The front caster of a small robot hangs on a plate that slides up and down on two upright pillars. Design the pillar.

Heights are from the top of the chassis plate, mm.
- Chassis plate: 3 thick, with a 4.5 hole under each pillar.
- Ball bushing, 8 bore and 45 long: its lower end rests at 29, and moves from 27 to 33.
- A rubber stop 4 thick, under a 1.5 thick washer with a 4.3 hole, must meet the bushing after 4 of upward travel. The washer is held by the pillar's top.
- The bushing pushes up on that stop with up to 55 N. The caster also pushes each pillar sideways with 25 N, acting at the deck, 18 below the plate's top.
- The balls run directly on the pillar, in dust, for years.
- Needed: 8,000 a year.

Balls running on soft steel would dent it, so the pillar is cut from hardened shafting, which is sold ground to the fit the bushing wants: 7.99 mm here. Only the ends need work. The core under the hard skin is soft enough to tap, so each end gets an M4 thread 10 mm deep. One screw comes up through the chassis plate, the other holds the washer and stop. No collar or groove interrupts the running surface.

The length follows from the stack: 29 to the bushing, 45 of bushing, 4 of travel and 4 of rubber make 82 mm.

The sideways push acts about 70 mm below the bushing's middle. That is at most 25 x 70 = 1,750 Nmm, or some 35 MPa in an 8 mm bar. The ends are chamfered, which leads the bushing on without losing balls.

The model, in FreeCAD:

```python
"""Caster pillar."""

import FreeCAD as App
import Part
from FreeCAD import Vector
from math import radians, tan

PLATE_Z = 15
PLATE_T = 3
CASTER_H = 52
BUMP = 4
GUIDE_BUSH = (8, 15, 45)
GUIDE_FLANGE = (21, 32, 5)
BUMP_WASHER = (8.4, 15, 4)
PLATE_TOP = PLATE_Z + PLATE_T
GUIDE_Z = CASTER_H - GUIDE_FLANGE[2]
PILLAR_TOP = GUIDE_Z + GUIDE_BUSH[2] + BUMP + BUMP_WASHER[2]
PILLAR_L = PILLAR_TOP - PLATE_TOP


def turned(profile):
    """A round body about Z from its corners as radius and height."""
    points = [Vector(r, 0, z) for r, z in profile]
    face = Part.Face(Part.makePolygon(points + points[:1]))
    return face.revolve(Vector(0, 0, 0), Vector(0, 0, 1), 360)


PITCH = {3: 0.5, 4: 0.7, 5: 0.8, 8: 1.25}


def tapped(d, depth):
    """A blind tapped hole, going down from z = 0, drilled three pitches deeper than its thread."""
    core, floor = (d - PITCH[d]) / 2, -depth - 3 * PITCH[d]
    return turned([(0, 0), (d / 2, 0), (d / 2, -depth), (core, -depth), (core, floor), (0, floor - core * tan(radians(31)))])


def stepped(start, steps, first=0.5, last=0.5):
    """The outside of a shaft from its steps (diameter, end), with a chamfer at each end."""
    corners = [(d / 2, z) for (d, end), begin in zip(steps, [start] + [end for _, end in steps]) for z in (begin, end)]
    (r0, z0), (r1, z1) = corners[0], corners[-1]
    return [(r0 - first, z0), (r0, z0 + abs(first)), *corners[1:-1], (r1, z1 - abs(last)), (r1 - last, z1)]


def solid(outside):
    return turned([(0, outside[0][1]), *outside, (0, outside[-1][1])])


PILLAR_D = GUIDE_BUSH[0] - 0.01  # g6
PILLAR = stepped(0, [(PILLAR_D, PILLAR_L)], 0.3)
M4_DEPTH = 10

hole = tapped(4, M4_DEPTH)
pillar = solid(PILLAR)
pillar = pillar.cut(hole.translated(Vector(0, 0, PILLAR_L)))
pillar = pillar.cut(hole.rotated(Vector(0, 0, 0), Vector(1, 0, 0), 180))

result = pillar
Part.show(result)
```
